One tongue for three cabinet locks: two service doors and the gate of a film carriage. It fits an 8 mm square spindle and is held by an M5 screw with a 20 mm washer. A quarter turn swings it home.

Measured from the spindle's axis, the doors' catch plate begins at 35.5 mm. The gate's tongue turns up through two slotted plates: one on the gate, 24.6 to 29.4 mm out, and one on the frame, 35 to 41.4 mm out. The narrower slot is 6.8 mm wide, but the two are staggered and share only 5.3 mm when the gate is shut. Film pulls the gate open with up to 550 N, which the tongue carries flatwise from one plate to the other. Operators use the gate at every roll change. 900 a year.

The gate sets the size, and the doors take the same part. The tongue reaches 50 mm from the spindle, past the far slotted plate, and overlaps the doors' catch plate by 14.5 mm.

It is 20 mm wide and 4.8 mm thick, which leaves 0.5 mm in the width that both slots share. The 550 N acts about 11 mm beyond the plate that backs the tongue, so it bends with 6.2 N m. Over a section modulus of 75 mm³ that is some 80 MPa. S355 has ample reserve and resists wear at the square hole.

The blank is laser cut with an 8.2 mm square hole and no bends. Corners of 9 mm radius keep its swing to 50 mm from the spindle. They give no lead across its thickness, so the gate must be held shut while the handle turns. Tumbling takes off the burrs, and zinc rather than paint keeps the thickness true where it slides.

CAD program (FreeCAD, mm):

```python
"""Lock tongue."""

import FreeCAD as App
import Part
from FreeCAD import Vector

T5 = 4.76

TONGUE = 50
TONGUE_T = T5

tongue = Part.makeBox(TONGUE + 10, 20, TONGUE_T, Vector(-10, -10, 0))
corners = [e for e in tongue.Edges if e.BoundBox.ZLength > TONGUE_T / 2]
tongue = tongue.makeFillet(9, corners)
tongue = tongue.cut(Part.makeBox(8.2, 8.2, TONGUE_T + 2, Vector(-8.2 / 2, -8.2 / 2, -1)))

result = tongue
Part.show(result)
```
